- Carries a satellite receiver in a drone's tail, and screens it from the motor electronics below.
- Sizes in mm, x forward, y left, z up from the belly.
- Receiver: 20 x 20 x 6, 9 g, with its own compass; centred on x = -51.5, y = 0, taped down with its underside at z = 28.5. Its lead goes straight down at x = -60.8 and is about 4 wide.
- Two posts of the cover end at z = 28.5, at (-43.5, ±14), with pilots for 2 mm screws from below.
- At y = ±8, from x = -62 rearward, ribs of cover and frame leave a gap from z = 28.0 to 28.5.
- Room: x -64.8 to -39.2; screw bosses of 6.5 at (-57.5, ±20.5).
- Landing shock 20 g.
- One an aircraft, 300,000 a year.

The receiver has a compass, so ordinary steel is out. Stainless 304 is almost non-magnetic. At 1.6 GHz the current flows in about 0.01 mm of it, so 0.3 mm screens fully, and the thickness follows from stiffness and from the 0.5 mm gap between the ribs. A flat blank comes off one compound die in one stroke, without bends.

In front the sheet is 44 mm wide and has two 2.2 mm holes for the posts. Behind it narrows to 28 mm, which leaves about 3 mm to the screw bosses.

Its rear end needs no screws. Two tabs, from y = 5 to 14 on each side, reach x = -64 and lie 2 mm deep between the ribs. At 20 g the receiver pulls with only 1.8 N. The notch between the tabs, 10 mm wide, lets the lead go straight down.

CAD program (CadQuery, mm):

```python
"""Receiver shield. x and y as in the brief; z counts from the sheet's underside, which lies 28.2 above the belly."""

import cadquery as cq

SIDES = (1, -1)
CLEAR = 2.2
RECEIVER_SCREW, RECEIVER_SHEET = (-43.5, 14), 0.3


def both(half):
    return [(x, -y) for x, y in half] + half[::-1]


def pairs(*places):
    return [(x, side * y) for x, y in places for side in SIDES]


result = (
    cq.Workplane("XY")
    .polyline(both([(-59, 5), (-64, 5), (-64, 14), (-52, 14), (-47, 22), (-40.5, 22)]))
    .close()
    .extrude(RECEIVER_SHEET)
    .edges("|Z")
    .fillet(1)
    .faces(">Z")
    .workplane(origin=(0, 0, 0))
    .pushPoints(pairs(RECEIVER_SCREW))
    .hole(CLEAR)
)
```
